- Carries the two front motors of a toy quadcopter and shields their propellers from the side.
- Datum: midway between the rotor axes at axle height; x across, y to the tail, z up. The ground is at z -19.
- Motors: 7 x 16 mm, upright at x ±33, front faces at z 3.6, fitted without tools. Each has two 0.6 mm leads, which must reach the frame at x ±7.
- Propellers: 37 mm across, blades between z 5 and 8, hub underside at z 4.9.
- Frame: two 1.2 mm upright plates with outer faces at x ±11.5 and tops at z 6. Each has a 4.4 mm slot, open upward, with its floor at z -1.9. Two posts at x 0, y ±6.6 end at z -1.9 and have 1.1 mm holes for 1.4 x 5 mm thread-forming screws.
- Foam flanks at x ±10.6.
- Each rotor lifts 0.21 N; frequent bumps.
- 200,000 a year.

Both motors should stay parallel, so I join their mounts in one PP moulding. Lift bends it at the frame by only 0.21 N x 21.5 mm = 4.5 N mm; knocks matter more, and PP flexes under them.

- **Rings:** 42.2 mm across and 9 mm high, about 1.8 mm clear of the blades. The wall thins from 0.9 mm at the parting to 0.7 mm at the top, and its outside runs straight. A 0.78 mm wall with a stiffening bead at the top would save 0.1 g a ring, but the bead would stand 0.12 mm out beyond the wall below it and lock the ring in the upper mould half, whose core keeps the wall from giving way inward.
- **Cups:** a 6.95 mm bore grips each motor. Three tabs above take the thrust, and three slotted fingers snap 0.4 mm under the lower end. Tabs and barbs lie in separate sectors, so the mould opens straight.
- **Arms:** two 1.1 mm spokes and one 3.2 mm arm, which deepens from 2.3 mm at the cup to 5.4 mm at the ring, where the bending is greater.
- **Axle:** a 4.2 x 4 mm beam lies in the slots, and a cross lug takes two screws. The blocks that close the slots above the beam run on into the rings, to x ±12.4. If they ended within the plates, at x ±11.35, they would stop 0.25 mm short of the round shoulders, and a mould blade that thin and 1.4 mm high would soon break.

A 1.4 mm groove underneath carries the leads.

CAD program (build123d, mm):

```python
"""Front pods. Their axle is a beam that lies in the cheeks' slots and is screwed to two posts."""

import math
from functools import cache
from build123d import *

FRONT_X = 33
FRONT_Z = 19
DRAFT = 0.6
PRESS = 0.05
CLEAR_D = 1.6
RING_D, RING_Z, RING_T = 42.2, (-1, 8), 0.9      # width and wall at the parting
POD_DRAFT, CUP_DRAFT = 0.8, 0.7
MOTOR_D, MOTOR_L, MOTOR_TOP = 7, 16, 3.6         # 716 coreless motor
CUP_D, CUP_Z, CUP_SLOT_W, CUP_SLOT_Z = 8.8, (-13.6, 4.4), 3.8, -3.4
CUP_HOLE_R, CUP_WINDOW = 1.8, 72                 # the hole in its lip, and the angle of the lip's window over each finger
CUP_BARB, CUP_BARB_PLAY = 0.4, 0.2               # under the motor's end, and the room that lets it snap in
SPOKE_T, SPOKES_AT = 1.1, (60, -60)
ARM_W, ARM_TIP_Z, ARM_ROOT_Z = 3.2, (-1.7, 0.6), (-3.2, 2.2)  # it deepens from the cup to the ring
GROOVE_W, GROOVE_TOP = 1.4, -0.4                 # the leads' groove under arm and axle
SHOULDER_D, SHOULDER_U, END_PLAY = 7, 21.5, 0.1  # the cheeks' faces lie this far from the rotors' axes
BEAM_W = 4.2
BEAM_Z = (-1.9, 2.1)
BEAM_LUG_T = 2
BEAM_SCREW_Y = 6.6
FRONT_CHEEK = dict(y=(-52, -37), top=25)


def both_sides(half):
    """A closed outline from its right half, which starts and may end on the centre line."""
    return [*half, *((-p[0], *p[1:]) for p in reversed(half) if p[0])]


def outline(points, plane=Plane.XY):
    """A sketch from corners (u, v) or (u, v, radius)."""
    if sum(a[0] * b[1] - a[1] * b[0] for a, b in zip(points, [*points[1:], points[0]])) < 0:
        points = points[::-1]
    with BuildSketch(mode=Mode.PRIVATE) as sketch:
        Polygon(*(p[:2] for p in points), align=None)
        for p in points:
            if len(p) > 2 and p[2]:
                fillet(sketch.vertices().sort_by_distance((*p[:2], 0))[0], p[2])
    return plane * sketch.face()


def span(x, y, z, r=0):
    """A rectangular sketch between x and y limits, at height z."""
    return outline([(x[0], y[0], r), (x[1], y[0], r), (x[1], y[1], r), (x[0], y[1], r)], Plane.XY.offset(z))


def pad(x, y, z, r=0, draft=0.6, mode=Mode.ADD):
    """A drafted pad or pocket that has its full size at z[0] and narrows toward z[1]."""
    lean = abs(z[1] - z[0]) * math.tan(math.radians(draft))
    far = span((min(x) + lean, max(x) - lean), (min(y) + lean, max(y) - lean), z[1], max(r - lean, 0.1) if r else 0)
    return loft([span(sorted(x), sorted(y), z[0], r), far], ruled=True, mode=mode)


def post(x, y, d, z, draft=0.6, mode=Mode.ADD):
    """A drafted boss or hole that has its full size at z[0] and narrows toward z[1]."""
    high = abs(z[1] - z[0])
    plane = Plane((x, y, z[0]), x_dir=(1, 0, 0), z_dir=(0, 0, math.copysign(1, z[1] - z[0])))
    shape = Solid.make_cone(d / 2, d / 2 - high * math.tan(math.radians(draft)), high, plane) if draft else Solid.make_cylinder(d / 2, high, plane)
    return add(shape, mode=mode)


def slab(profile, x):
    """A side outline (y, z) drawn from x[0] to x[1]."""
    return Solid.extrude(outline(profile, Plane.YZ.offset(x[0])), (x[1] - x[0], 0, 0))


def rod(d, x, y=0, z=0):
    """A round bar along x."""
    return Solid.make_cylinder(d / 2, abs(x[1] - x[0]), Plane((min(x), y, z), z_dir=(1, 0, 0)))


def waisted(x0, x1, draft):
    """The layer between two x, drafted up and down from a parting at z = 0."""
    d = lean(8, draft)
    return Solid.extrude(outline([(x0, 0), (x0 + d, -8), (x1 - d, -8), (x1, 0), (x1 - d, 8), (x0 + d, 8)], Plane.XZ.offset(-25)), (0, -50, 0))


def turned(profile, at=(0, 0, 0), mode=Mode.ADD):
    """A profile (r, z) revolved about an upright axis."""
    return revolve(outline(profile, Plane.XZ).moved(Location(at)), Axis(at, (0, 0, 1)), mode=mode)


def pair(shape):
    return [shape, shape.mirror(Plane.YZ)]


def lean(high, draft=DRAFT):
    return abs(high) * math.tan(math.radians(draft))


def cup_cores():
    """A motor cup's bore as two sets of sectors without undercuts: those that open upward, over the fingers' barbs, and those that open downward, under the lip's three tabs."""
    bore, end, grip, (low, top) = (MOTOR_D - PRESS) / 2, MOTOR_TOP - MOTOR_L - CUP_BARB_PLAY, 1.5, CUP_Z
    barb, flare = MOTOR_D / 2 - CUP_BARB, bore + lean(MOTOR_L - grip)

    with BuildPart() as windows:
        extrude(outline([(0, 0), *((CUP_D, way * CUP_D * math.tan(math.radians(CUP_WINDOW / 2))) for way in (-1, 1))], Plane.XY.offset(top)), amount=low - top, taper=DRAFT)
    blades = [windows.part.rotate(Axis.Z, a) for a in (0, 120, 240)]
    with BuildPart() as upward:
        room = turned([(1, end), (bore, end), (bore, end + grip), (flare, top), (1, top)], mode=Mode.PRIVATE)
        add([room.intersect(blade).solid() for blade in blades])
        post(0, 0, 2 * CUP_HOLE_R, (top, end))
    with BuildPart() as downward:
        turned([(1, low), (flare, low), (bore, MOTOR_TOP - grip), (bore, MOTOR_TOP), (1, MOTOR_TOP)])
        add(blades, mode=Mode.SUBTRACT)
        turned([(0, end), (barb, end), (barb, end - 0.25), (MOTOR_D / 2 + 0.05, low), (0, low)])
    return upward.part, downward.part


@cache
def pod():
    """Guard ring, spokes and motor cup, with the shoulder that leads into the axle."""
    low, high = RING_Z
    outer = RING_D / 2
    inner, cup = outer - RING_T, CUP_D / 2

    def vane(thickness, draft, profile):
        with BuildPart() as part:
            add(waisted(-thickness / 2, thickness / 2, draft).rotate(Axis.Z, 90))
            add(Solid.extrude(outline(profile, Plane.XZ.offset(-2)), (0, -4, 0)), mode=Mode.INTERSECT)
        return part.part

    spoke = vane(SPOKE_T, 2, [(cup - 0.5, -3), (inner + 0.3, low + 0.2), (inner + 0.3, 1.8), (cup - 0.5, 0.3)])
    arm = vane(ARM_W, DRAFT, [*((0.7 - cup, z) for z in ARM_TIP_Z), *((-inner - 0.3, z) for z in reversed(ARM_ROOT_Z))])
    with BuildPart() as guard:
        # The ring's outside runs straight up from the parting: a bead would lock it in the upper mould half.
        turned([(inner, 0), (inner + 0.05, low, 0.2), (outer - 0.05, low, 0.2), (outer, 0),
                (outer - lean(high, POD_DRAFT), high, 0.3), (inner + lean(high, POD_DRAFT), high, 0.3)])
        turned([(0, CUP_Z[0]), (cup - lean(CUP_Z[0], CUP_DRAFT), CUP_Z[0]), (cup, 0), (cup - lean(CUP_Z[1]), CUP_Z[1], 0.35), (0, CUP_Z[1])])
        add([arm, *(spoke.rotate(Axis.Z, a) for a in SPOKES_AT)])
        add(rod(SHOULDER_D, (END_PLAY - SHOULDER_U, -inner - 0.15)))
        # The motor goes in from below, against the tabs that take its thrust, and the cup's three fingers snap under its end.
        for core in cup_cores():
            add(core, mode=Mode.SUBTRACT)
        slot = slab(both_sides([(CUP_SLOT_W / 2 + 0.2, CUP_Z[0] - 1), (CUP_SLOT_W / 2, CUP_SLOT_Z, 0.6)]), (-cup - 1, -2))
        add([slot.rotate(Axis.Z, a) for a in (0, 120, 240)], mode=Mode.SUBTRACT)
    return guard.part


def pod_pair(x, axle, middle=0):
    """Two pods moulded on one axle, whose middle is the origin; the leads' grooves run in from the cups and core the axle out."""
    end = x - CUP_D / 2 - 0.2
    with BuildPart() as both:
        add([*pair(pod().moved(Pos(x, 0, 0))), axle])
        for ends in ((-end, -middle), (middle, end)) if middle else ((-end, end),):
            pad(ends, (-GROOVE_W / 2 - 0.05, GROOVE_W / 2 + 0.05), (GROOVE_TOP - 3.4, GROOVE_TOP), draft=1, mode=Mode.SUBTRACT)
    return both.part


face, (low, high) = FRONT_X - SHOULDER_U, BEAM_Z
with BuildPart() as axle:
    pad((-face - 0.5, face + 0.5), (-BEAM_W / 2, BEAM_W / 2), (low, high), draft=0)
    with BuildSketch(Plane.XY.offset(low)):
        SlotCenterToCenter(2 * BEAM_SCREW_Y, BEAM_W, 90)
    extrude(amount=BEAM_LUG_T)
    for side in (1, -1):
        pad((side * (face - 1.15), side * (face + 0.9)), (-BEAM_W / 2, BEAM_W / 2), (high, FRONT_CHEEK["top"] - FRONT_Z))  # closes the slot and runs on into the ring
        post(0, side * BEAM_SCREW_Y, CLEAR_D, (low, high), 0, Mode.SUBTRACT)

result = pod_pair(FRONT_X, axle.part)
```
